The drive wheel of a garden robot is held by a nut in a recess at its middle. A cap is needed to hide the nut and keep grit off the thread. Heights are from the wheel's outer face, outward positive.

- Nut: hexagon 13 mm across flats, from -10.4 to -3.6 mm; a round nose continues to -1.2 mm.
- Axle end: 8 mm across, at +0.5 mm.
- Washer under the nut: 16 mm across, upper face at -10.4 mm.
- Recess: 26.5 mm across at its floor, at -12 mm, and wider outward.
- The cap may stand at most 8 mm proud of the wheel.
- It turns with the wheel at 36 rpm in wet grass, must stay on by itself, and comes off by hand for service.
- 120,000 a year.

The nut offers six flats to hold on to, so the cap grips them. TPE stretches enough to do that without clips, and injection moulding forms it in a plain two-plate mould.

The hexagonal socket is 12.66 mm across flats at its mouth and narrows by 0.6° a side. It is therefore 0.34 mm tight where it starts and nearly 0.5 mm tight at the top of the nut's flats. It ends at +3.2 mm, 2.7 mm clear of the axle.

The sides are about 1.7 mm thick and the roof 1.6 mm. The outside is a hexagon too, 16 mm across flats, which keeps the wall even. A flange 23 mm across and 1.6 mm thick covers the washer and leaves almost 2 mm to the recess all round. It lies 0.2 mm above the washer, so the cap keeps grit off but doesn't seal. Its top is at +4.8 mm.

The part in build123d (millimetres):

```python
"""Hub cap. Soft; its socket is 3 % under the nut's size."""

import math
from build123d import *

CUT = Mode.SUBTRACT
DRAFT = 1
HUB_Z = (-25, -12)


def slope(degrees):
    return math.tan(math.radians(degrees))


def cone(x, y, z0, z1, d, draft=DRAFT):
    """A round boss or hole that is d across at z1 and widens toward z0."""
    plane = Plane((x, y, z0), z_dir=(0, 0, 1 if z1 > z0 else -1))
    if not draft:
        return Solid.make_cylinder(d / 2, abs(z1 - z0), plane)
    return Solid.make_cone(d / 2 + abs(z1 - z0) * slope(draft), d / 2, abs(z1 - z0), plane)


z = HUB_Z[1] + 1.8
with BuildPart() as cap:
    add(cone(0, 0, z, z + 1.6, 23))
    with BuildSketch(Plane.XY.offset(z + 1)):
        RegularPolygon(8, 6, major_radius=False)
    extrude(amount=3.8 - z, taper=1)
    chamfer(cap.faces().sort_by(Axis.Z)[-1].edges(), 0.7)
    with BuildSketch(Plane.XY.offset(z)):
        RegularPolygon(6.33, 6, major_radius=False)
    extrude(amount=3.2 - z, taper=0.6, mode=CUT)

result = cap.part
```
